This is the upright rear member of a robot's side frame. It holds the rear corners of three trays and ties the frame to a cross bridge. One part must serve left and right.

Heights from the floor, in mm:

- It stands on the chassis rim at 385, and a horizontal tube 25 mm wide crosses its top at 1,066.4.
- A rail 25 mm wide and 30 mm high butts on its front face at the foot.
- Its inner face is 170 mm from the robot's centre plane, and the body's side is at 195. Its centre is at y 260; the trays end at y 270.
- Tray ledges are welded to the inner face with their middles at 583.5, 811.5 and 1,017.5. Each has a locating tongue 4.5 × 3 mm, 2 mm long.
- The bridge is held by an M4 screw from inside, at 1,052.
- Worst load: 100 N sideways at the top.
- Visible, wiped daily. 400 a year.

Between the inner face at 170 mm and the body's side at 195 mm there is room for a 25 mm wide section, and the push comes in just that direction. So I stand a 25 × 15 mm tube with its long side across the robot. With 1.5 mm wall and rounded corners its section modulus is about 640 mm³. If one post took the whole push, its foot would see 100 × 681 / 640 = 106 MPa, well inside S235.

The post is cut square to 681.4 mm on a tube laser and welded at both ends. The laser also cuts its four openings, through the inner wall only, so the outside stays clean. Three are slots of 4.8 × 3.3 mm for the ledges' tongues. A 6 mm round hole would take a tongue too, whose diagonal is 5.4 mm, but it would show 1.5 mm above and below the 3 mm thick ledge, and water would get into the post when it is wiped. The slot shows at most 0.3 mm, which the ledge's weld closes; that weld must run all round. The fourth opening is a 6 mm hole for a blind M4 rivet nut, because nobody can reach inside a closed tube.

All four lie on the centre line, so the same post, turned half round, fits the other side.

The model, in CadQuery:

```python
"""Corner post, as it stands on the left: x and y from its own middle, inner face toward -x, z from the floor."""

import math
import cadquery as cq

PLATE = 3
RIVET_HOLE = 6
TONGUE_W, TAB_PLAY = 4.5, 0.3  # the ledges' tongues, PLATE thick, and the play in their slots
SILL_Z = 385
TRAY_H = 16
TRAY_RIM_ZS = (601, 829, 1035)
LEDGE_ZS = [z - TRAY_H - PLATE / 2 for z in TRAY_RIM_ZS]
TUBE_W, TUBE_D, TUBE_WALL, TUBE_R = 25, 30, 1.5, 3
LEG_Y, LEG_LEAN, LEG_RISE = -258, 14.5, 150
SWEEP_R, SWEEP_ANGLE, SWEEP_STRAIGHT, ARCH_R = 1600, 15, 60, 220
ARCH_ANGLE = 90 - LEG_LEAN - SWEEP_ANGLE
POST_D = 15
BRIDGE_SCREW_Z = 1052


def sin(angle):
    return math.sin(math.radians(angle))


def cos(angle):
    return math.cos(math.radians(angle))


def rounded_bar(across, deep, radius, height):
    return (
        cq.Workplane("XY", origin=(0, 0, SILL_Z))
        .rect(across, deep)
        .extrude(height)
        .edges("|Z")
        .fillet(radius)
    )


def arch_points():
    """Centre line (the robot's y, z) of the bent leg whose level end crosses the post's top: its foot, then the ends of each straight and arc."""
    y, z, angle = LEG_Y, SILL_Z, LEG_LEAN
    points = [(y, z)]
    for straight, radius, turn in ((LEG_RISE, SWEEP_R, SWEEP_ANGLE), (SWEEP_STRAIGHT, ARCH_R, ARCH_ANGLE)):
        y, z = y + straight * sin(angle), z + straight * cos(angle)
        points.append((y, z))
        y, z = y + radius * (cos(angle) - cos(angle + turn)), z + radius * (sin(angle + turn) - sin(angle))
        points.append((y, z))
        angle += turn
    return points


ARCH_Z = arch_points()[-1][1]
POST_TOP_Z = ARCH_Z - TUBE_D / 2

post = rounded_bar(TUBE_W, POST_D, TUBE_R, POST_TOP_Z - SILL_Z).cut(
    rounded_bar(TUBE_W - 2 * TUBE_WALL, POST_D - 2 * TUBE_WALL, TUBE_R - TUBE_WALL, POST_TOP_Z - SILL_Z)
)
screw_hole = cq.Workplane("YZ").center(0, BRIDGE_SCREW_Z).circle(RIVET_HOLE / 2).extrude(-TUBE_W)
slots = (
    cq.Workplane("YZ")
    .pushPoints([(0, z) for z in LEDGE_ZS])
    .rect(TONGUE_W + TAB_PLAY, PLATE + TAB_PLAY)  # low enough for the ledges' welds to close
    .extrude(-TUBE_W)
)

result = post.cut(screw_hole).cut(slots)
```
